Main shell of a mains-powered mini centrifuge, wiped with ethanol; 20,000 a year. Datum: bench under the spin axis; x right, y back, z up, in mm.

- Room: 170 deep, 155 wide.
- Motor: 27.7 across, hanging through the deck at z 56 on three grommets (bore 5, radius 21, one at the back), squeezed to 4.5 high with the motor's plate in them, each held by a 2.5 screw from above.
- Motor cover: three 2.9 screws from below, radius 23.5, one in front.
- Dome: rim lands at z 52. Its 2 mm pin lies at y 55, z 57.3, through knuckles at x 9 to 22.8 either side; it stops at 100 degrees, where the knuckles' heels (4.8 behind the pin and 1 below it when shut) meet the shell. Post, 5.8 across, at (25.5, -68.8), down to z 50. Switch finger, 2 x 4.6, at (-37, -57), long side along the wall.
- Dome's barb: on a tongue up to 16.4 wide, edge at y -73.5, z 42.7; one finger frees it with at most 15 N.
- Bottom plate: 2.9 screws at (±22, -58) and (±42, 30).
- Board: top at z 33.5, screw at (0, -36).
- Rocker switch: cut-out 19.2 x 13, right wall, y -7.7, z 25.
- Cord relief: neck 9 square, rear centre, z 12.
- Deck spills must not reach mains parts.

The shell encloses mains and has many fixings, so it is injection-moulded in flame-rated ABS with 2.2 mm walls. They lean by 11.5 degrees, which frees them from the mould. Only the front notch and the switch opening need slides: the pin's bore is made of slots that open alternately up and down.

The latch is part of the shell, an arm 17.2 mm wide and 1.1 mm thick with a thumb pad. At 8 N on the pad, 10.9 mm out, the arm's upright part bears 87 / 3.5 = 25 MPa. Root and knee are rounded by 2 mm to spread the bending. A tapered dimple takes the dome's post and so lines the barb up with the catch.

Against spills, a kerb 3.3 mm high encloses the motor opening and the cover's screw holes. A shroud round the motor reaches down to z 15, so that what still gets in runs to the floor, away from live leads. The bosses are cored to their roots to limit sink marks.

CAD program (build123d, mm):

```python
"""Housing."""

import math
from functools import cache
from build123d import *

WALL, INSIDE_ROUND = 2.2, 0.65
DRAFT, RIB_DRAFT = 1, 0.6
HEM_Z, LEDGE_Z, DECK_Z = 2, 52, 56
FLARE = 11.5  # lean of the walls
FRONT_Y, FRONT_R = -75.3, 210
REAR_Y, REAR_R = 51, 180
SIDE_X, SIDE_Y, SIDE_R = 59.5, 42, 275
FRONT_CORNER, REAR_CORNER = 16, 19
LEDGE_W, DECK_INSET, DECK_ROUND = 2.7, 6.7, 2.5
TAIL_X, TAIL_Y, TAIL_CORNER, TAIL_ROOT = 32, 58.5, 2.5, 19  # root: degrees round the rear corner
HINGE_Y, HINGE_Z = 55, 57.3
HINGE_R, HINGE_PLAY, OPENING = 3, 0.3, 100
MID_LUG_X, LUG_X0, LUG_X1, LUG_SLOT = 8.7, 23.1, 30.5, 3.6
LUG_END = 1.2  # end walls, notched from above, shut the lugs' core slots against spills
PIN_D = 2
PIN_GRIP = 0.06
HEEL_L = 4.8
HEEL_DROP = 1
STOP_T = 1.8
NOTCH_W, SILL_Z, TAB_GAP = 19.2, 36.6, 1
TAB_ROOT_Y, TAB_Y, TAB_T, TAB_ROOT_T, TAB_ROUND = -69.4, -72.2, 1.1, 1.2, 2  # the tab's springy arm, round at root and knee
CATCH_Y, CATCH_Z, CATCH_W, CATCH_RAMP = -74.3, 43.1, 1.4, 3.4
PAD_Y, PAD_Z, PAD_T = -84, 38, WALL
POST_AT = (25.5, -68.8)
DIMPLE_Z = 49.5
DIMPLE_FLOOR_D = 5.8
DIMPLE_D = 7
FINGER_Y = -58
FINGER_HOLE, FINGER_HOLE_INSET = (4.4, 6.6), 4.1
COVER_SCREW_R = 23.5
KERB_R = 30.9
KERB_T = 1.3
KERB_H = 3.3
MOUNT_T = 1.52
MOUNT_R = 21
MOTOR_HOLE = 30
SHROUD_T, SHROUD_Z = 1.2, 15
GROMMET_BORE = 5
GROMMET_FLANGE = 1.8
GROMMET_SQUEEZE = 0.3
MOTOR_Z = DECK_Z + GROMMET_FLANGE - GROMMET_SQUEEZE
SPIGOT_Z = MOTOR_Z + MOUNT_T + GROMMET_FLANGE - GROMMET_SQUEEZE
CEILING_Z = DECK_Z - WALL
PILOT_D = 2.4
CLEAR_D = 3.2
SCREW_BOSS_D = 6
FRONT_SCREWS, REAR_SCREWS = [(-22, -58), (22, -58)], [(-42, 30), (42, 30)]
REAR_TOWER_Z = 41
ROCKER_Y = -7.7
ROCKER_Z = 25
ROCKER_CUT = (19.2, 13)
BOARD_Z, BOARD_T, BOARD_SCREW = 31.9, 1.6, (0, -36)
BOARD_TOP = BOARD_Z + BOARD_T
CORD_Z = 12
RELIEF_NECK = 9
UP = (Align.CENTER, Align.CENTER, Align.MIN)
GROMMETS = [p.position for p in PolarLocations(MOUNT_R, 3, 90)]
COVER_SCREWS = [p.position for p in PolarLocations(COVER_SCREW_R, 3, 30)]
KNUCKLE_X0, KNUCKLE_X1 = MID_LUG_X + HINGE_PLAY, LUG_X0 - HINGE_PLAY


def tan(angle):
    return math.tan(math.radians(angle))


def flare(z):
    """How far the housing's wall stands outside the ledge's outline at height z."""
    return (LEDGE_Z - z) * tan(FLARE)


def on_side(y, inset, z, hand=1):
    """A place inside the right (1) or left (-1) side arc, its x axis pointing outward."""
    a = math.asin((y - SIDE_Y) / SIDE_R)
    x = SIDE_X - SIDE_R + (SIDE_R - inset) * math.cos(a)
    return Location((hand * x, SIDE_Y + (SIDE_R - inset) * math.sin(a), z), (0, 0, 90 - hand * (90 - math.degrees(a))))


ROCKER_PLACE = on_side(ROCKER_Y, -flare(ROCKER_Z), ROCKER_Z) * Rot(0, 90 - FLARE, 0) * Rot(0, 0, 180)


@cache
def outline(grow=0, tail=False):
    """The ledge's outline, grown all round; with the tail that carries hinge and cord, or without."""
    with BuildSketch() as plan:
        with Locations((0, FRONT_Y + FRONT_R)):
            Circle(FRONT_R + grow)
        with Locations((0, REAR_Y - REAR_R)):
            Circle(REAR_R + grow, mode=Mode.INTERSECT)
        for hand in (1, -1):
            with Locations(Pos(hand * (SIDE_X - SIDE_R), SIDE_Y) * Rot(Z=90)):
                Circle(SIDE_R + grow, mode=Mode.INTERSECT)
        fillet(plan.vertices().group_by(Axis.Y)[0], FRONT_CORNER + grow)
        fillet(plan.vertices().group_by(Axis.Y)[-1], REAR_CORNER + grow)
        if tail:  # its sides are hollow arcs that run out of the rear corners
            corner = plan.edges().filter_by(lambda e: e.center().Y > SIDE_Y - 10).sort_by(Axis.X)[-1].arc_center
            out = Vector(0, 1).rotate(Axis.Z, -TAIL_ROOT)
            root, end = corner + out * (REAR_CORNER + grow), (TAIL_X + 0.8 * grow, TAIL_Y + grow)
            with BuildLine():
                TangentArc(root, end, tangent=out.rotate(Axis.Z, 90))
                Line(end, (0, end[1]))
                Polyline(root, corner, (0, corner.Y))
                mirror(about=Plane.YZ)
            make_face()
            fillet(plan.vertices().group_by(Axis.Y)[-1], TAIL_CORNER + 0.2 * grow)
    return plan.sketch.face()


def flared(z0, z1, inset=0, tail=True):
    """The housing's body between two heights, taken in by inset."""
    return loft([Pos(Z=z) * outline(flare(z) - inset, tail) for z in (z0, z1)], ruled=True, mode=Mode.PRIVATE)


@cache
def housing_body(inset=0):
    """The housing's solid form; taken in by a wall it is the room inside."""
    with BuildPart() as body:
        add(flared(HEM_Z - inset, LEDGE_Z - inset, inset / math.cos(math.radians(FLARE))))
        shift = inset * tan(22.5)
        loft([Pos(Z=z - inset) * outline(-step - shift) for z, step in ((LEDGE_Z, LEDGE_W), (DECK_Z, DECK_INSET))], ruled=True)
        fillet(body.faces().sort_by(Axis.Z)[-1].edges(), INSIDE_ROUND if inset else DECK_ROUND)
        if inset:
            fillet(body.faces().filter_by(Plane.XY).sort_by(Axis.Z)[1].outer_wire().edges(), INSIDE_ROUND)
    return body.part


def pin_slot(x0, x1, d, way):
    """A slot that ends round the hinge pin and opens upward (1) or downward (-1). Slots from both sides make the bore."""
    depth = 8
    with BuildPart() as slot:
        with BuildSketch(Plane.YZ.offset(x0)):
            with Locations((HINGE_Y, HINGE_Z)):
                Circle(d / 2)
                mouth = d / 2 + depth * tan(DRAFT)
                Polygon(*[(-d / 2, 0), (d / 2, 0), (mouth, way * depth), (-mouth, way * depth)][::way], align=None)
        extrude(amount=x1 - x0)
    return slot.part


def lug_slots(way):
    """Each lug's ends open upward, so that the pin plugs the slot between them, which opens into the housing."""
    a, b, middle = LUG_X0 + LUG_END, LUG_X1 - LUG_SLOT, MID_LUG_X - LUG_END
    spans = [(middle, MID_LUG_X + 0.1), (LUG_X0 - 0.1, a), (b, LUG_X1 + 0.2)] if way > 0 else [(a, b)]
    spans += [(-x1, -x0) for x0, x1 in spans] + ([] if way > 0 else [(-middle, middle)])
    return [pin_slot(*span, PIN_D - PIN_GRIP, way) for span in spans]


def bevel_z(y):
    """The height of the deck's front bevel, which the tab's arm carries on."""
    return LEDGE_Z + y - FRONT_Y - LEDGE_W


def tab_back():
    """The inner face of the release tab, from its root down, as (y, z)."""
    y, thick = TAB_Y + TAB_T, TAB_ROOT_T * math.sqrt(2)
    knee = bevel_z(y) - thick
    return [(y + CEILING_Z - knee, CEILING_Z), (y, knee), (y - (knee - PAD_Z) * tan(DRAFT), PAD_Z)]


def make_tab():
    """The springy arm with catch and thumb pad, moulded with the housing. Below the catch it is thick and doesn't bend."""
    half, face, rise = NOTCH_W / 2 - TAB_GAP, CATCH_Y + CATCH_W, (TAB_Y - PAD_Y) * tan(DRAFT)
    root, inner_knee, heel = tab_back()
    knee, ramp = (TAB_Y, bevel_z(TAB_Y)), (TAB_Y - (inner_knee[1] - CATCH_Z - CATCH_RAMP) * tan(DRAFT), CATCH_Z + CATCH_RAMP)
    with BuildPart() as tab:
        with BuildSketch(Plane.YZ) as side:
            Polygon((root[0] + TAB_ROUND, CEILING_Z), (TAB_ROOT_Y, bevel_z(TAB_ROOT_Y)), knee, ramp, (CATCH_Y, CATCH_Z + 0.4), (CATCH_Y, CATCH_Z),
                    (face, CATCH_Z), (face, PAD_Z + PAD_T), (PAD_Y + 1.2, PAD_Z + PAD_T - rise), (PAD_Y, PAD_Z + 0.7), (PAD_Y, PAD_Z + rise),
                    heel, inner_knee, root, align=None)
            for corner, radius in ((root, TAB_ROUND), (inner_knee, TAB_ROUND), (knee, TAB_ROUND + TAB_T), (ramp, TAB_ROUND),
                                   ((face, CATCH_Z), 0.3), ((face, PAD_Z + PAD_T), INSIDE_ROUND)):
                fillet(side.vertices().sort_by_distance(corner)[0], radius)
        extrude(amount=half, both=True)
        with BuildSketch(Plane.XY.offset(SILL_Z)):
            with Locations((0, CATCH_Y)):
                Ellipse(half, CATCH_Y - PAD_Y - 0.1)
                Rectangle(NOTCH_W, 10, align=(Align.CENTER, Align.MIN))
        extrude(amount=DECK_Z - SILL_Z, mode=Mode.INTERSECT)
    return tab.part


def boss(at, z0, z1, d=SCREW_BOSS_D, pilot=PILOT_D):
    """A boss from its root at z0 to its end at z1, cored to the root; as a rule for a thread-forming screw."""
    with BuildPart() as post:
        high, grow = abs(z1 - z0), abs(z1 - z0) * tan(RIB_DRAFT)
        with Locations(Plane((*tuple(at)[:2], z1), z_dir=(0, 0, z0 - z1))):
            Cone(d / 2, d / 2 + grow, high, align=UP)
            Cone(pilot / 2, pilot / 2 - grow, high, align=UP, mode=Mode.SUBTRACT)
    return post.part


def rocker_opening():
    # under the bezel the lower and rear faces open outward, so that a slide draws along x
    slant = (WALL + 0.4) * tan(FLARE + DRAFT)
    with BuildPart() as opening:
        for z, more in ((-WALL - 0.2, 0), (0.2, slant)):
            with BuildSketch(ROCKER_PLACE * Pos(-more / 2, -more / 2, z)):
                Rectangle(ROCKER_CUT[0] + more, ROCKER_CUT[1] + more)
        loft()
    return opening.part


def cord_notch(play=0):
    """The notch in the tail's wall that the relief slides into from below."""
    top, half = CORD_Z + RELIEF_NECK / 2, RELIEF_NECK / 2 - play
    with BuildPart() as notch:
        with BuildSketch(Plane.XZ.offset(-TAIL_Y)):
            Polygon((-half - top * tan(DRAFT), 0), (half + top * tan(DRAFT), 0), (half, top), (-half, top), align=None)
        extrude(amount=-15)
    return notch.part


@cache
def make_housing():
    with BuildPart() as housing:
        add(housing_body())
        add(housing_body(WALL), mode=Mode.SUBTRACT)
        # hinge lugs
        for x0, x1 in ((-LUG_X1, -LUG_X0), (-MID_LUG_X, MID_LUG_X), (LUG_X0, LUG_X1)):
            with BuildPart() as lug:
                with BuildSketch(Plane.XY.offset(LEDGE_Z)):
                    with Locations(((x0 + x1) / 2, HINGE_Y)):
                        Rectangle(x1 - x0, 2 * HINGE_R + 0.3)
                extrude(amount=HINGE_Z + HINGE_R - LEDGE_Z, taper=DRAFT)
                fillet(lug.edges().filter_by(Axis.X).group_by(Axis.Z)[-1].sort_by(Axis.Y)[0], HINGE_R - 0.5)
                fillet(lug.edges().filter_by(Axis.X).group_by(Axis.Z)[-1].sort_by(Axis.Y)[-1], HINGE_R / 2)
                for end in lug.faces().filter_by(lambda f: abs(f.center().X) > LUG_X1 - 0.5):
                    fillet(end.edges().filter_by(lambda e: e.center().Z > LEDGE_Z + 1), 1)
        add(lug_slots(1) + lug_slots(-1), mode=Mode.SUBTRACT)
        # stops for the knuckles' heels
        swing = math.radians(OPENING)
        stop_y = HINGE_Y + HEEL_L * math.cos(swing) - HEEL_DROP * math.sin(swing)
        with BuildSketch(Plane.XY.offset(LEDGE_Z)):
            with Locations(*[(hand * (KNUCKLE_X0 + KNUCKLE_X1) / 2, stop_y) for hand in (1, -1)]):
                Rectangle(KNUCKLE_X1 - KNUCKLE_X0 - 1.4, STOP_T, align=(Align.CENTER, Align.MAX))
        extrude(amount=2, taper=DRAFT)
        # notch and release tab
        with Locations((0, TAB_ROOT_Y, SILL_Z)):
            Box(NOTCH_W, 15, 25, align=(Align.CENTER, Align.MAX, Align.MIN), mode=Mode.SUBTRACT)
            Box(NOTCH_W, 3, CEILING_Z - SILL_Z, align=(Align.CENTER, Align.MIN, Align.MIN), mode=Mode.SUBTRACT)  # no step at the arm's root
        with Locations(*[(hand * (NOTCH_W - TAB_GAP) / 2, TAB_ROOT_Y, DECK_Z) for hand in (1, -1)]):  # the slots beside it end round
            Hole(TAB_GAP / 2, WALL)
        add(make_tab())
        # dimple for the dome's post, and hole for its finger
        with BuildPart():
            with Locations((*POST_AT, DIMPLE_Z - 1.8)):
                Cone(DIMPLE_FLOOR_D / 2 + 1.7, DIMPLE_D / 2 + 1.7, 8, align=UP)
            add(housing_body(WALL / 2), mode=Mode.INTERSECT)
        with Locations((*POST_AT, DIMPLE_Z)):
            Cone(DIMPLE_FLOOR_D / 2, DIMPLE_D / 2, DECK_Z - DIMPLE_Z, align=UP, mode=Mode.SUBTRACT)
        add(finger_hole(), mode=Mode.SUBTRACT)
        # motor opening, spigots for the grommets, holes for the cover's screws
        for at in GROMMETS:
            add(boss(at, DECK_Z, SPIGOT_Z, GROMMET_BORE - 0.1, 2))
        with Locations((0, 0, DECK_Z)):
            Hole(MOTOR_HOLE / 2, WALL)
            with Locations(*GROMMETS):
                Hole(1, WALL)
            with Locations(*COVER_SCREWS):
                Hole(CLEAR_D / 2, WALL)
        # the kerb, which also centres the cover, and a shroud that parts the motor from the mains and leads drips to the floor
        add(boss((0, 0), DECK_Z, DECK_Z + KERB_H, 2 * KERB_R, 2 * (KERB_R - KERB_T)))
        shroud_bore = MOTOR_HOLE + 2 * (CEILING_Z - SHROUD_Z) * tan(RIB_DRAFT)
        add(boss((0, 0), CEILING_Z, SHROUD_Z, shroud_bore + 2 * SHROUD_T, shroud_bore))
        # bosses for board and bottom plate
        for at in (*FRONT_SCREWS, BOARD_SCREW):
            add(boss(at, CEILING_Z, BOARD_TOP))
        for at in REAR_SCREWS:
            add(boss(at, CEILING_Z, REAR_TOWER_Z))
        add([rocker_opening(), cord_notch()], mode=Mode.SUBTRACT)
    return housing.part


def finger_hole():
    with BuildPart() as hole:
        with BuildSketch(on_side(FINGER_Y, FINGER_HOLE_INSET, DECK_Z, -1)):
            Rectangle(*FINGER_HOLE)
        extrude(amount=LEDGE_Z - WALL - 0.1 - DECK_Z, taper=DRAFT)
    return hole.part


result = make_housing()
```
